A plate in each pod of a combat robot carries a 6.1 kg battery and its electrics on the outer side of a chain drive. Two are needed a year, one pattern for both pods.

Positions are forward and up from the motor's axis, in mm. Four 15.95 mm posts at (-32, ±74) and (185, ±74) enter it by 2 mm. A bearing housing at (96, 0) has a 44 mm pilot and four M5 screws on a 27 mm radius; it brings 0.46 kN. Cable ducts of 44 x 20 mm pass at (0, ±56), and 7 mm cables at (40, ±56) and, past its front edges, at (283, ±59). M5 strap screws sit at (35.3, ±28) and (256.7, ±28). M4 screws hold units at (-64, ±46), (0, ±34) and (281, ±44); M3 standoffs stand at (±23, ±36). Frame bars lie beyond ±85, and rollers at (-86, ±92) and (284, ±92), of 28 mm diameter beside the plate and 50 mm at their rims; the plate goes in past the outer rims. Rams reach 13 g.

An 8 mm plate of 6061-T6 gives the M5 strap screws a full thread, and leaves 6 mm over the posts' 2 mm seats for the sunk heads of their screws. Those seats and the 44 mm bore keep the bearing in line, so they are all milled in one hold.

The outline is 168 mm wide in the middle, 1 mm clear of the frame bars on each side. At that width its ends would hit the rollers, whose near sides are 78 mm from the centre line, and 67 mm at the rims. The rear end therefore narrows to ±58 mm and the front to ±52 mm, which also leaves 3.5 mm to the cables at the front edges.

Two small windows let the 7 mm cables through. Six larger ones take out about 0.27 kg, and their edges give cable ties a hold.

The pattern is the same above and below the centre line, so one plate fits either pod. The heads of the posts' and housing's screws are sunk flush on the battery's side.

CAD program (FreeCAD, mm):

```python
"""Bridge plate. It carries the countershaft's outer bearing, and keeps battery and electrics from the chain."""

import math
import FreeCAD as App
import Part
from FreeCAD import Vector

CLEAR = {3: 3.4, 4: 4.5, 5: 5.5, 6: 6.6, 8: 9, 10: 10.5}
SINK = 2.24  # ISO 10642: the head's diameter over the thread's
MODULE = 1.5
MOTOR_TEETH = 26
GEAR_TEETH = 102


def polar(radius, angle, about=(0, 0)):
    return about[0] + radius * math.cos(math.radians(angle)), about[1] + radius * math.sin(math.radians(angle))


def ring(radius, count, start=0, about=(0, 0)):
    return [polar(radius, start + k * 360 / count, about) for k in range(count)]


def mirrored(points):
    """The points, and their twins across the X axis."""
    return [(x, side * y) for x, y in points for side in (1, -1)]


COUNTER_X = MODULE * (MOTOR_TEETH + GEAR_TEETH) / 2
PLATE_T = 8
POCKET_R = 8
SEAT_DEPTH = 2
HOUSING_PILOT_D = 44
HOUSING_SCREW_R = 27
HOUSING_SCREWS = ring(HOUSING_SCREW_R, 4, 45)
BRIDGE_R = 10
PILLAR_D = 16
BRIDGE_OUTLINE = [(-94, 58), (-56, 58), (-48, 84), (210, 84), (236, 52), (294, 52)]
BRIDGE_WINDOWS = [(28, 52, 44, 68), (60, 170, 42, 72), (138, 208, 5, 32), (-86, -40, 5, 33)]
PILLARS = mirrored([(-32, 74), (185, 74)])
DUCT_L = 44
DUCT_W = 20
DUCT_R = 8
DUCT_Y = 56
DUCT_PLAY = 0.2
BATTERY_L = 181
BATTERY_X = 146
STRAP_T = 2.66
STRAP_PLAY = 1.5
STRAP_FOOT = 24
STRAP_SCREW_IN = 8
STRAP_SCREW_SPAN = 56
STRAP_HALF = BATTERY_L / 2 + STRAP_PLAY + STRAP_T
STRAP_SCREWS = mirrored([(side * (STRAP_HALF + STRAP_FOOT - STRAP_SCREW_IN), STRAP_SCREW_SPAN / 2) for side in (-1, 1)])
CONTROLLER_X = -64
CONTROLLER_EAR = 46
CONTACTOR_EAR = 34
FUSE_X = 281
FUSE_EAR = 44
BOARD_HOLES = mirrored([(-23, 36), (23, 36)])
DECK_SCREWS = mirrored([(CONTROLLER_X, CONTROLLER_EAR), (0, CONTACTOR_EAR), (FUSE_X, FUSE_EAR)])


def bored(shape, points, d, depth):
    """The shape with holes from its underside up."""
    return shape.cut([Part.makeCylinder(d / 2, depth, Vector(x, y, 0)) for x, y in points])


def sunk(shape, points, size):
    """The shape with through holes, countersunk from the top."""
    height = (SINK * size - CLEAR[size]) / 2
    cones = [Part.makeCone(CLEAR[size] / 2, SINK * size / 2, height, Vector(x, y, PLATE_T - height)) for x, y in points]
    return bored(shape.cut(cones), points, CLEAR[size], PLATE_T)


def rounded(shape, radius):
    """The shape with its upright edges rounded."""
    return shape.makeFillet(radius, [e for e in shape.Edges if e.BoundBox.ZLength > PLATE_T / 2])


def boxes(spans, radius):
    """Round-cornered boxes from their spans, on both sides of the X axis."""
    solids = []
    for x0, x1, y0, y1 in spans:
        for y in (y0, -y1):
            solids.append(rounded(Part.makeBox(x1 - x0, y1 - y0, PLATE_T, Vector(x0, y, 0)), radius))
    return solids


def duct_holes():
    return boxes([(-DUCT_L / 2 - DUCT_PLAY, DUCT_L / 2 + DUCT_PLAY, DUCT_Y - DUCT_W / 2 - DUCT_PLAY, DUCT_Y + DUCT_W / 2 + DUCT_PLAY)], DUCT_R + DUCT_PLAY)


def moved(points, x):
    return [(x + px, py) for px, py in points]


def bridge_blank():
    points = [Vector(x, -y, 0) for x, y in BRIDGE_OUTLINE] + [Vector(x, y, 0) for x, y in BRIDGE_OUTLINE[::-1]]
    outline = Part.Face(Part.makePolygon(points + points[:1]))
    return rounded(outline.extrude(Vector(0, 0, PLATE_T)), BRIDGE_R)


plate = bridge_blank()
plate = plate.cut(boxes(BRIDGE_WINDOWS, POCKET_R))
plate = plate.cut(duct_holes())
plate = bored(plate, [(COUNTER_X, 0)], HOUSING_PILOT_D, PLATE_T)
plate = bored(plate, PILLARS, PILLAR_D, SEAT_DEPTH)
plate = sunk(plate, PILLARS, 6)
plate = sunk(plate, moved(HOUSING_SCREWS, COUNTER_X), 5)
plate = bored(plate, moved(STRAP_SCREWS, BATTERY_X), 5, PLATE_T)
plate = bored(plate, DECK_SCREWS, 4, PLATE_T)
plate = bored(plate, BOARD_HOLES, 3, PLATE_T)

result = plate.removeSplitter()
Part.show(result)
```
